A driverless pallet stacker has a left and a right chassis half, with the lifting mast standing between them. Two identical parts must join the halves in front of the mast. Heights are from the floor, depths rearward from the front edges of the halves' side plates.

- Side plates: 20 mm thick steel, inner faces 260 mm apart.
- Mast: its front plate begins at depth 11 mm, and the mast is lowered in from above.
- A hydraulic hose crosses at heights 423 to 437 mm. Supports for the mast begin at height 225 mm. The lower part has heights 25 to 220 mm, the upper one 440 to 630 mm.
- A 12 mm floor plate ends against the lower part's front face, at heights 25 to 37 mm, except over the middle 118 mm, where the drive wheel's opening breaks through its edge.
- The room ahead of the side plates' front edges belongs to the drive: at the lower part its steered wheel sweeps to within 8 mm of them, and its mounting plate, whose edge lies 1 mm ahead of them, is lifted out past the upper part. So neither part may stand out in front.
- Load: if one leg carries the whole 14.4 kN, half of it crosses between the halves as vertical shear.
- Indoors, dry. 600 a year.

The two halves must not slide past each other vertically, and only 11 mm of depth is free. A flat plate standing upright is stiff in just that direction. It is laser cut from S355, which welds to the side plates without preheating.

It measures 260 × 180 × 8 mm. The width fills the space between the side plates. The height suits the tighter upper window of 190 mm, so one part serves both places. With its face flush at the front, 8 mm of thickness leaves 3 mm for the mast to slide down behind it.

If one tie had to carry all 7.2 kN, the moment at its ends would be 7.2 kN × 130 mm = 936 N·m. Over 43.2 cm³ that is 22 MPa, so stiffness and welding set the thickness, not strength. The part needs no holes or bends.

The part in OpenSCAD (millimetres):

```openscad
// Cross tie. y = 0 is its front face, flush with the side plates' front edges, and y runs rearward.
//
// z = 0 is its lower edge, 25 mm above the floor for the lower part and 445 mm for the upper one.

$fn = 96;

FRAME_T = 8;
LEG_W = 130;
CROSS_TIE_H = 180;
FORK_X = 195;

LEG_IN = FORK_X - LEG_W / 2;

translate([-LEG_IN, 0, 0])
    cube([2 * LEG_IN, FRAME_T, CROSS_TIE_H]);
```
